The control panel on the nose of a warehouse robot, 300 a year. It lies on the outside of a plastic body shell. Positions are (y to the left, z above ground), in mm.

- Shell: bowed in plan at about 700 mm radius, with corners of about 130 mm radius beyond |y| = 320, leaning back 4.5 degrees, from z = 62 up to a deck at 178 with a 10 mm edge radius.
- Openings in the shell behind the panel: 70 round at (186, 113), for an emergency stop; 32 x 30 at (131, 127), for a reset button; 112 x 54 at (-178, 119), for four lit buttons and a sounder; 78 x 38 at (0, 141), for a service socket.
- Emergency stop: 22 mm fitting, head 38 across and 25 high, on a flat 46 mm plate. It must be easy to slap but not stick out past the bumper, about 21 mm ahead of the shell there.
- Other buttons: 12 mm fittings.
- The socket's rubber flap snaps into a 72 x 32 port.
- Corner lights fill |y| above 297 up to z = 80.

A thin curved skin with one deep recess, at 300 a year, suits vacuum forming: one tool, a plug for the recess, and a router for the openings. I use grained ABS, 3 mm thick, which bonds to the shell and needs paint only in the cup.

The stop button gets a cup about 26 mm deep, so its head ends near the panel's face and well behind the bumper. The cup's floor is upright and flat for the plate and nut. Its mouth is 60 across, which leaves some 10 mm for fingers round the head. Walls drafted by 6 degrees and radii of 3 mm at the floor and 4 mm at the mouth let the sheet draw in without tearing and come off the tool.

The slap on the button sets the sheet's thickness. The cup has about twice the area of the sheet it is drawn from, so 2 mm sheet would leave about 1 mm. A hard slap, taken as 500 N, passes from the plate's edge (3.5 N per mm) across 5 mm of floor to the wall. Held at both sides, 1 mm ABS would see about 52 MPa, and it yields near 40. So the sheet is 3 mm and is pushed into the cup by a plug, which leaves about 1.5 mm and 23 MPa; the first cups, cut open, must show at least 1.2 mm in the floor's corner. The mouth's radius of 4 mm lets the back of the sheet still turn on 1 mm. The flap's designer is asked for lips that reach 1 mm further than for 2 mm sheet.

The panel is black, but the ground behind a red emergency stop must be yellow (ISO 13850). So the plate is glued in first, then white primer and yellow paint, both made for ABS, cover it and the inside of the cup before the button goes in; yellow alone would let the black show through. The plate's designer is asked to leave its black finish free of oil, so that glue and paint hold.

The rest follows the shell's curve. Five 12.2 mm holes and a 10 mm one for sound lie square to the face, so the fittings seat flat. The outline is notched above the corner lights, ends at |y| = 353, and rises in the middle from 154 to 168 to leave material over the flap's port. Bonding all round hides the shell's rough openings.

The model, in build123d:

```python
"""Front panel."""

import math
from functools import cache
from build123d import *

LENGTH = 1150
WIDTH = 800
END_R = 705
END_X = LENGTH / 2 - END_R  # centre of the bowed front
SET_BACK, SKIN_CORNER_R = 12, 140  # at the ends and round the corners, shells, panels and lights stand back by the bumper's stroke
SKIN_X = END_X - SET_BACK
SILL_Z, DECK_Z = 62, 178  # lower edge and top of the shell
SHELL_INSET = 5
SHELL_DRAFT = 4.5
PANEL_T, PANEL_HALF, PANEL_TOP, PANEL_CORNER_R = 3, 353, 154, 14
BROW_Z, BROW_HALF, BROW_FOOT = 168, 58, 135
STOP_AT, CUP_R, CUP_X, CUP_DRAFT = (186, 113), 30, 505.5, 6  # places on a panel are (y, z)
CUP_T, CUP_MOUTH_R = 1.5, 4  # the sheet thins to half as it is drawn into the cup, whose inside is painted yellow
RESET_AT, SOUND_AT = (134, 127), (-141, 131)
LAMPS_AT = [(y, z) for z in (131, 107) for y in (-209, -187)]
FLAP_Z = 141
PORT_W, PORT_H = 72, 32  # behind the flap
STOP_HOLE = 22.5
BUTTON_HOLE = 12.2
SOUND_HOLE = 10
LENS_Y = 297
LENS_H = 18
LENS_END_R = 5
LENS_GAP = 0.6
SIDES = (1, -1)
UP = (Align.CENTER, Align.CENTER, Align.MIN)
DOWN = (Align.CENTER, Align.CENTER, Align.MAX)


def tan(degrees):
    return math.tan(math.radians(degrees))


def polar(r, degrees, about=(0, 0)):
    return about[0] + r * math.cos(math.radians(degrees)), about[1] + r * math.sin(math.radians(degrees))


def level(z, down=False):
    """A level work plane that keeps x; a hole goes in against its normal."""
    return Plane((0, 0, z), x_dir=(1, 0, 0), z_dir=(0, 0, -1 if down else 1))


def holes(places, d, depth):
    with Locations(*places):
        Cylinder(d / 2, depth, align=DOWN, mode=Mode.SUBTRACT)


def near(shapes, *spots):
    """The vertices or edges that lie nearest to the given places."""
    return [min(shapes, key=lambda s: (s.center() - Vector(*p)).length) for p in spots]


def figure(*points):
    """A sketch through (x, y) corners; a third number rounds that corner."""
    with BuildSketch() as sketch:
        with BuildLine():
            Polyline(*[p[:2] for p in points], close=True)
        make_face()
        for x, y, r in (p for p in points if len(p) == 3):
            fillet(near(sketch.vertices(), (x, y)), r)
    return sketch.sketch


def both_sides(*half):
    """Corners on the plus side of a middle line, led by their mirror images."""
    return [(-x, *rest) for x, *rest in half[::-1]] + list(half)


def bowed(length, width, end_r, corner_r):
    """Straight sides, bowed ends and round corners."""
    centre, cy = length / 2 - end_r, width / 2 - corner_r
    cx = centre + math.sqrt((end_r - corner_r) ** 2 - cy**2)
    tx, ty = polar(end_r, math.degrees(math.atan2(cy, cx - centre)), (centre, 0))
    with BuildSketch() as sketch:
        with BuildLine():
            for s in SIDES:
                Line((-s * cx, -s * width / 2), (s * cx, -s * width / 2))
                RadiusArc((s * cx, -s * width / 2), (s * tx, -s * ty), -corner_r)
                RadiusArc((s * tx, -s * ty), (s * tx, s * ty), -end_r)
                RadiusArc((s * tx, s * ty), (s * cx, s * width / 2), -corner_r)
        make_face()
    return sketch.sketch


def skin_plan(inset):
    return bowed(LENGTH - 2 * (SET_BACK + inset), WIDTH - 2 * inset, END_R - inset, SKIN_CORNER_R - inset)


def wall_inset(depth, z):
    """The inset, at height z, of a face that lies depth under the shell's side."""
    return SHELL_INSET + depth / math.cos(math.radians(SHELL_DRAFT)) + (z - SILL_Z) * tan(SHELL_DRAFT)


def on_panel(y, z, depth=-PANEL_T):
    """The place on a panel's face (or depth under the shell's), with its z axis pointing out."""
    r = END_R - wall_inset(depth, z)
    x = math.sqrt(r * r - y * y)
    return Plane((SKIN_X + x, y, z), x_dir=(-y, x, 0), z_dir=(x / r, y / r, tan(SHELL_DRAFT))).location


def from_front(sketch):
    """A sketch in (y, z), standing ahead of the robot."""
    return Plane.YZ.offset(LENGTH / 2 + 10) * sketch


def window(y, z, w, h, r=8):
    with BuildSketch() as sketch:
        with Locations((y, z)):
            RectangleRounded(w, h, r)
    return sketch.sketch


@cache
def panel_form(wall, cup_wall):
    """The solid under a panel's face, or under a wall beneath it, with the stop button's cup."""
    depth, floor = wall - PANEL_T, CUP_X - cup_wall
    with BuildPart() as part:
        extrude(level(SILL_Z - 20) * skin_plan(wall_inset(depth, SILL_Z - 20)), DECK_Z - SILL_Z + 40, taper=SHELL_DRAFT)
        r = CUP_R - (on_panel(*STOP_AT).position.X - floor) * tan(CUP_DRAFT) + cup_wall
        cup = Plane.YZ.offset(floor).location * Pos(*STOP_AT)
        with Locations(cup):
            Cone(r, r + 60 * tan(CUP_DRAFT), 60, align=UP, mode=Mode.SUBTRACT)
        cone = min(part.faces().filter_by(GeomType.CONE), key=lambda f: f.area)
        seam = lambda e: e.geom_type == GeomType.LINE
        fillet([e for e in cone.edges() if not seam(e) and e.center().X > CUP_X + 3], CUP_MOUTH_R - wall)
        fillet([e for e in part.edges().filter_by(GeomType.CIRCLE) if abs(e.center().X - floor) < 0.01], 3 + cup_wall)
    return part.part


def panel(outline):
    with BuildPart() as part:
        add(panel_form(0, 0))
        add(panel_form(PANEL_T, CUP_T), mode=Mode.SUBTRACT)
        extrude(from_front(outline), -LENGTH / 4, mode=Mode.INTERSECT)
        holes([Plane.YZ.offset(CUP_X).location * Pos(*STOP_AT)], STOP_HOLE, CUP_T)
    return part.part


def front_panel_outline():
    low, top = LENS_Y - LENS_GAP, SILL_Z + LENS_H + LENS_GAP
    half = [(low, SILL_Z), (low, top, LENS_END_R + LENS_GAP), (PANEL_HALF, top), (PANEL_HALF, PANEL_TOP, PANEL_CORNER_R), (BROW_FOOT, PANEL_TOP, 40), (BROW_HALF, BROW_Z, 40)]
    return figure(*both_sides(*half))


PORT = (0, FLAP_Z, PORT_W, PORT_H, 4)

with BuildPart() as part:
    add(panel(front_panel_outline()))
    extrude(from_front(window(*PORT)), -40, mode=Mode.SUBTRACT)
    holes([on_panel(*at) * Pos(0, 0, 1) for at in LAMPS_AT + [RESET_AT]], BUTTON_HOLE, 5)
    holes([on_panel(*SOUND_AT) * Pos(0, 0, 1)], SOUND_HOLE, 5)

result = part.part
```
